A multicopter's spray nozzle stands well out to the side, and this part links it to the folding hinge near the leg. Distances run from the hinge axis.

- Hinge socket: 10.3 mm bore, floor at 15 mm, mouth at 46, level M3 cross bolt at 32.
- Nozzle socket: the same bore, floor at 425, mouth at 394, level M3 cross bolt at 408.
- The nozzle's axis is at 440.
- A 12 mm spray hose lies along the top and is held by ties. It doesn't pass through this part.
- Knocks and handling put up to 30 N on the nozzle, in any direction across the part.
- It works in rotor downwash and chemical spray, and should be light.
- 120 a year.

Both sockets call for 10 mm outside, so the wall and alloy must carry the knock. At the hinge socket's mouth, 30 N x 394 mm = 11.8 N m. A 1 mm wall gives 58 mm³ and 204 MPa.

The bolt hole is the weak spot when the push comes level, because the hole then lies in the most stressed fibres. Only about 30 mm³ remains there. Even if the socket relieved nothing, 12.2 N m would give about 400 MPa, still below the 500 MPa or so at which 7075-T6 yields. A softer alloy such as 6061-T6, which yields near 275 MPa, would not pass that case.

The tube is sawn to 410 mm and fills the distance between the socket floors. A 3.4 mm cross hole lies 17 mm from each end, so it can be fitted either way round. Anodising protects it from the spray.

The model, in OpenSCAD:

```openscad
// Boom tube, along z from its hinge end, which lies 15 mm from the hinge axis; the level cross bolts run along x.

$fn = 96;

CLEAR = 3.4;  // ISO 273 clearance hole, M3
BOOM_D = 10;
BOOM_WALL = 1;
BOOM_REACH = 440;
BOOM_END = 15;
BOOM_BOLT_X = 32;

// A length of tube along z; holes: [place, diameter] of cross holes along x.
module tube(d, wall, length, holes = []) {
    difference() {
        linear_extrude(length)
            difference() {
                circle(d = d);
                circle(d = d - 2 * wall);
            }
        for (hole = holes)
            translate([0, 0, hole[0]])
                rotate([0, 90, 0])
                    cylinder(d = hole[1], h = 2 * d, center = true);
    }
}

tube(BOOM_D, BOOM_WALL, BOOM_REACH - 2 * BOOM_END,
     [for (x = [BOOM_BOLT_X, BOOM_REACH - BOOM_BOLT_X]) [x - BOOM_END, CLEAR]]);
```
